A hand pushing with about 100 N on this lever tightens the M10 screw that locks a band saw's swivel. The lever passes through a 7.2 mm cross hole in the screw's round head, which is 18 mm in diameter, and must not fall out; an iron ear, left as cast, stands 20 mm from the screw's axis at the lever's height, and the lever has to turn past it. It works indoors among dry chips, and 2,000 are needed a year.

The lever has to be long on one side and short on the other, and change over at the ear. I make it a sliding bar 7 mm thick with a stop at each end: a 10 mm ball, and a 10 mm head that is peened once the bar is through the hole. It slides 32.5 mm. Pushed right through, the ball reaches 17.5 mm from the axis and clears the ear by 2.5 mm. A 12 mm ball would reach 19.8 mm. That would leave only 0.2 mm to the ear, and a cast face can stand 0.5 mm or more out of its place, so on some saws the ball would catch.

With the ball's centre at 45 mm, 100 N gives 4.5 N·m, or roughly 2.2 kN of clamping in an M10 thread. Where the bar leaves the head it bends to 100 x 36 / 33.7 = 107 MPa.

Cold heading forms the ball from the wire itself, with no turning waste. The ball takes about 13 mm of wire, less than two diameters, and one blow will do. A 12 mm ball would take about 23 mm, more than three diameters, which would buckle in one blow, so it would need two. Bolt steel 23MnB4 is soft enough for this and for the peening.

The model, in FreeCAD:

```python
"""Clamp lever."""

import FreeCAD as App
import Part
from FreeCAD import Vector

CLAMP_HEAD = 18
LEVER_L = 45
LEVER_D = 7
LEVER_BALL = 10  # pushed right through, it clears the cast ear by 2.5
LEVER_PEEN = (10, 2)  # a tommy bar: it slides through the screw's head to pass the ear, and this head keeps it in

(d, height), neck = LEVER_PEEN, -CLAMP_HEAD / 2
lever = Part.makeCylinder(LEVER_D / 2, LEVER_L - neck, Vector(0, 0, neck))
ball = Part.makeSphere(LEVER_BALL / 2, Vector(0, 0, LEVER_L))

peen = Part.makeCylinder(d / 2, height, Vector(0, 0, neck - height))
rim = [e for e in peen.Edges if e.CenterOfMass.z < neck - height + 0.01]
peen = peen.makeFillet(height / 2, rim)

result = lever.multiFuse([ball, peen]).removeSplitter()
Part.show(result)
```
